- Carries the spinning bell and propeller of a quadcopter motor. 8,000 a year.
- Heights z from the motor's mounting face, mm.
- Two bearings, bore 4, at z 2 to 6 and z 9 to 13. Inner rings are 5.6 outside; the fixed outer rings start at 6.
- An aluminium hub, bore 5.0, from z 13.8 to 17 is fixed to the shaft for good. It yields at about 275 MPa.
- The propeller sits on that hub, bore 5, held by an M5 x 0.8 nut that pulls with about 1,500 N. Hub and nut need 13 above the seat.
- Thrust lifts the shaft with 13 N. It must be held from below, within the 2 under the lower bearing, with 0.1 of end float.
- Motor torque goes from bell to propeller directly.
- Wet grass, frequent crashes.

Bearing journals that get wet and knocked call for a hard, rust-resistant steel. I turn the shaft from 420 stainless, harden it, and grind the fits.

The nut's pull decides the collar. Without one, the nut would draw the shaft up through the hub. At 6.5 mm across, the collar puts 1,500 N on 13.5 mm², or 111 MPa. A 5.6 mm collar would give 300 MPa and sink into the aluminium. But 6.5 mm would rub the bearing's outer ring, so a 5.6 mm step, 0.2 mm high, touches the inner ring alone.

The hub seat is 5.015 mm, a light press. Above it the 5 mm stud rises 14.3 mm past the propeller's seat.

A 2.05 mm bore runs right through to save weight, and doubles as the drill size for an M2.5 thread in the foot. The foot ends at z 1.9, so a screw and washer seat on it and leave the 0.1 mm of float.

The part in build123d (millimetres):

```python
"""Motor shaft."""

import math
from build123d import *

SEAT_Z = 17
SHAFT_TOP = 31.3
HUB_Z = 13.8
SHAFT_PRESS = 0.015
END_FLOAT = 0.1
PROP_D = 5
SHAFT_BORE, SHAFT_CHAMFER = 2.05, 0.5
JOURNAL_D, FOOT_THREAD_D, FOOT_THREAD_L = 4, 2.5, 6
COLLAR_D, COLLAR_Z = 6.5, 13.2  # the collar backs the hub against the propeller's nut; a step under it bears on the inner ring alone
BEARING_ZS = (2, 9)
INNER_RING_D = 5.6
SHAFT_FOOT = BEARING_ZS[0] - END_FLOAT
TUBE_TOP = 13
LEAD_IN = 0.3
UP = (Align.CENTER, Align.CENTER, Align.MIN)


def outline(corners):
    """A face through corners (x, y, radius), each rounded by its radius."""
    with BuildSketch(mode=Mode.PRIVATE) as sketch:
        with BuildLine():
            bends = []
            for before, (x, y, radius), after in zip(corners[-1:] + corners, corners, corners[1:] + corners):
                corner = Vector(x, y)
                a, b = ((Vector(p[:2]) - corner).normalized() for p in (before, after))
                half = math.radians(a.get_angle(b)) / 2
                leg = radius / math.tan(half)
                bends.append((corner + a * leg, corner + b * leg))
                if radius:
                    ThreePointArc(corner + a * leg, corner + (a + b).normalized() * (radius / math.sin(half) - radius), corner + b * leg)
            for (_, start), (end, _) in zip(bends, bends[1:] + bends):
                Line(start, end)
        make_face()
    face = sketch.face()
    return face if face.normal_at().Z > 0 else -face


def section(points):
    """Half the section (radius, height) of a round piece."""
    return Plane.XZ * outline([(r, z, 0) for r, z in points])


foot, journal, seat, stud = SHAFT_FOOT, JOURNAL_D / 2, (PROP_D + SHAFT_PRESS) / 2, PROP_D / 2
with BuildPart() as shaft:
    revolve(section([(0, foot), (journal - LEAD_IN, foot), (journal, foot + LEAD_IN), (journal, TUBE_TOP), (INNER_RING_D / 2, TUBE_TOP), (INNER_RING_D / 2, COLLAR_Z), (COLLAR_D / 2, COLLAR_Z),
                     (COLLAR_D / 2, HUB_Z), (seat, HUB_Z), (seat, SEAT_Z), (stud, SEAT_Z + 0.1), (stud, SHAFT_TOP - SHAFT_CHAMFER), (stud - SHAFT_CHAMFER, SHAFT_TOP), (0, SHAFT_TOP)]), Axis.Z)
    Cylinder(SHAFT_BORE / 2, SHAFT_TOP, align=UP, mode=Mode.SUBTRACT)
    with Locations((0, 0, foot)):
        Cylinder(FOOT_THREAD_D / 2, FOOT_THREAD_L, align=UP, mode=Mode.SUBTRACT)

result = shaft.part
```
